All lines of a small robot enter through one opening in the back of its cast base. This part closes the opening and holds the connectors. Datum: the opening's middle, y up.

- Opening 84 x 130 mm in a flat seat; the seat is 114 mm wide at its narrowest and reaches from y -84 to 87.
- Six M4 threads at x ±51, y -74, 0 and 74.
- Power plug M32 and signal plug M25, side by side, 42 mm between axes, each with a lock nut behind. The nuts measure 41 and 34 mm over their corners.
- One M16 socket with a lock nut.
- Four M10 air fittings in a row, 18 mm apart, with no nuts.
- The plate with its connectors must come off as one.
- 40 a year.

The biggest lock nuts set the layout. With the plugs at x ±21, y -42, the M32 nut's corner reaches x -41.5, just inside the opening's 42 mm, and the two nuts stay 4.5 mm apart. The M16 socket goes above them at y -12, and the air fittings at y 14.

The plate is 114 x 166 mm, so it stays on its seat and covers the opening by 15 mm at the sides and 18 mm above and below.

I take 4 mm of 5052-H32. The air fittings have no nuts, so the sheet itself must hold their threads; at a 1.5 mm pitch, 4 mm gives over two turns.

The laser cuts the outline and the two large holes. The smaller ones are drilled in a jig and tapped where needed. With six screws out, the plate comes away with every connector on it.

The model, in CadQuery:

```python
"""Back plate."""

import cadquery as cq

CLEAR = {3: 3.4, 4: 4.5, 5: 5.5, 6: 6.6, 8: 9, 10: 11, 12: 13.5}
BOTH = (-1, 1)
BACK_PLATE = (114, 166)
BACK_PLATE_T = 4
AIR_PORTS = [(x, 14) for x in (-27, -9, 9, 27)]
USER_PORT = (0, -12)
HARNESS_PLUGS = {  # place on the back plate, thread, what it is
    "Power": ((-21, -42), 32, "round power connector M32, keyed, 19 poles, 400 V 16 A"),
    "Signal": ((21, -42), 25, "round signal connector M25, keyed, 26 poles, screened"),
}

BACK_SCREWS = [(k * (BACK_PLATE[0] / 2 - 6), j * (BACK_PLATE[1] / 2 - 9)) for k in BOTH for j in (-1, 0, 1)]

w, h = BACK_PLATE
part = cq.Workplane("XY").rect(w, h).extrude(BACK_PLATE_T).edges("|Z").fillet(3)
for spots, d in ((BACK_SCREWS, CLEAR[4]), ([USER_PORT], 16), (AIR_PORTS, 10), *(([spot], m) for spot, m, _ in HARNESS_PLUGS.values())):
    part = part.cut(cq.Workplane("XY").pushPoints(spots).circle(d / 2).extrude(BACK_PLATE_T))

result = part
```
